- When a child holds a toy's moving limb, this part must let the drive gear slip round its shaft, then take up the drive again.
- Slip torque: between 25 and 50 mN m in either direction. Normal running asks about 3.
- Datum: the centre plane, positions along the shaft.
- Shaft: steel, with a knurled seat 3.3 mm across from 6.1 to 8.8. A 4.5 mm collar ends at 6.1. The part goes on from the far end.
- Gear: its back ring spans radius 5.8 to 8.0, face at 6.0. It has 15 radial notches with 45° flanks, 0.95 mm deep and 0.3 mm wide at the floor.
- Case wall: at 9.0.
- The gear's teeth face away from this part, and must not be drawn out of mesh during slip.
- Greased, 125 rpm. 100,000 a year.

Slip has to come from a spring, and there are only 3 mm between gear and wall. I make the springs part of the hub: three curved arms at 6.8 mm radius, each 2 mm wide and 1 mm thick, ending in a nose that lies 0.9 mm deep in a notch. Fifteen notches divide by three, so all noses drop in together.

Acetal suits repeated flexing and slides well. Taken as a straight beam 9.6 mm long, an arm has 3 × 2,700 × 0.167 / 9.6³ = 1.5 N/mm. Lifting it 0.9 mm takes 1.4 N. On 45° flanks with friction of 0.2, three arms slip at about 3 × 1.4 × 1.5 × 6.8 = 43 mN m. Strain is near 1.5%. The two directions will differ, as one pulls the arms and the other pushes them, so both need a test.

The flanks also press the gear toward its pinion under load.

Spokes 2 mm thick hold the arms' roots. The hub ends 0.1 mm short of the wall. Injection moulding forms it all without slides.

CAD program (CadQuery, mm):

```python
"""Clutch spider."""

import math
import cadquery as cq

RIGHT, LEFT = 1, -1
LEAD_IN = 0.3
MODULE = 0.5
CLOSE_PLAY = 0.1
GRIP = 0.06
PINION_TEETH = 12
PINION_R = MODULE * PINION_TEETH / 2
CROWN_ROOT = PINION_R + 1.25 * MODULE
CROWN_T = 1.3
DRIVE_DEPTH = {RIGHT: 9, LEFT: 19}
CLUTCH_R = 6.8
CLUTCH_ARMS = 3
CLUTCH_BITE = 0.9
CLUTCH_ARM_W = 2
CLUTCH_ARM_T = 1
CLUTCH_SPAN = 90
CLUTCH_NOSE = 0.3
CROWN_BACK = CROWN_ROOT + CROWN_T
CLUTCH = (CROWN_BACK + CLUTCH_BITE + 0.3, DRIVE_DEPTH[RIGHT] - CLOSE_PLAY)
SPIDER_SEAT_D = 3.3


def polar(r, angle):
    return (r * math.cos(math.radians(angle)), r * math.sin(math.radians(angle)))


def clutch_vee(tip, top, length):
    """A nose or a notch of the clutch: a ridge along x with flanks of 45 degrees."""
    half = CLUTCH_NOSE / 2
    return (
        cq.Workplane("YZ", origin=(CLUTCH_R - length / 2, 0, 0))
        .polyline([(-half, tip), (half, tip), (half + top - tip, top), (tip - top - half, top)])
        .close()
        .extrude(length)
    )


half, foot = CLUTCH_ARM_W / 2, CLUTCH[0]
outer, inner = CLUTCH_R + half, CLUTCH_R - half
base = cq.Workplane("XY", origin=(0, 0, foot))

spider = (
    base.circle((SPIDER_SEAT_D + 3.2) / 2)
    .extrude(CLUTCH[1] - foot, taper=0.6)
    .faces(">Z")
    .workplane()
    .hole(SPIDER_SEAT_D - GRIP)
    .faces("<Z")
    .edges(cq.selectors.RadiusNthSelector(0))
    .chamfer(LEAD_IN)
)

arm = (
    base.moveTo(*polar(outer, -CLUTCH_SPAN))
    .threePointArc(polar(outer, -40), polar(outer, 12))
    .lineTo(*polar(inner, 12))
    .threePointArc(polar(inner, -40), polar(inner, -CLUTCH_SPAN))
    .close()
    .extrude(CLUTCH_ARM_T)
)
spoke = (
    base.center((2.5 + outer + 0.1) / 2, 0)
    .rect(outer + 0.1 - 2.5, 2.2)
    .extrude(2)
    .rotate((0, 0, 0), (0, 0, 1), -CLUTCH_SPAN)
)
arm = arm.union(spoke).union(clutch_vee(foot - 0.1 - CLUTCH_BITE, foot, CLUTCH_ARM_W - 0.3))

for i in range(CLUTCH_ARMS):
    spider = spider.union(arm.rotate((0, 0, 0), (0, 0, 1), i * 360 / CLUTCH_ARMS))

result = spider
```
